Two small wheels, 70 mm behind the driven wheels of a 9 kg robot vacuum, catch it when it tips back on a ramp or when it is set down tail first. On a level hard floor they must not touch, or they would take weight off the driven wheels.

1. Axle: a fixed 3 mm steel pin, 14 mm above the floor.
2. Gap to a level floor: 2 to 4 mm.
3. Well: 25 mm long and 15 mm wide, centred on the pin, with its roof 27 mm above the floor.
4. Load: up to 45 N, half the robot's weight, for short moments.
5. It rolls dry, among dust and hair, and must not mark floors.
6. 8,000 a year.

A diameter of 22 mm on a pin 14 mm up leaves the 3 mm gap. The width of 14 mm spreads the load on carpet and leaves 0.5 mm at each side of the well.

The wheel is moulded in nylon, which runs on the steel pin without a bush. At 45 N the bore bears 45 / (3 × 14) = 1.1 MPa. The bore is 3.2 mm, to turn freely in dust.

A solid wheel would be 9.4 mm thick between bore and tread and would sink as it cooled. It is therefore cored from both faces to a 3 mm web between hub and rim. The tread falls 0.3 mm from its crown to each edge, so the mould parts round the crown and both halves draw. Twelve shallow notches are cut into each side of the tread.

CAD program (CadQuery, mm):

```python
"""Support wheel, lying on its side: the pin's axis is z, and the origin is the wheel's middle, 14 mm above the floor in the robot."""

import cadquery as cq

DRAFT = 1
GEAR_PIN = 3
SUPPORT_D = 22
SUPPORT_WIDTH = 14

GEAR_BORE = GEAR_PIN + 0.2
diameter = SUPPORT_D

r, half = diameter / 2, SUPPORT_WIDTH / 2
side = [(GEAR_BORE / 2, half), (4, half), (4.3, 1.5), (r - 3.8, 1.5), (r - 3.5, half), (r - 0.3, half)]
wheel = (
    cq.Workplane("XZ")
    .polyline([*side, (r, 0), *((u, -z) for u, z in side[::-1])])
    .close()
    .revolve(360, (0, 0, 0), (0, 1, 0))
    .edges("%CIRCLE")
    .edges(cq.selectors.RadiusNthSelector(-2))  # both outer rims
    .fillet(1.5)
)

pockets = (
    cq.Workplane("XY", origin=(0, 0, -half))
    .polarArray(r + 0.55, 15, 360, 12)
    .rect(2.9, 1.8)
    .extrude(half - 1.5, taper=DRAFT)
)
wheel = wheel.cut(pockets).cut(pockets.mirror("XY"))

result = wheel
```
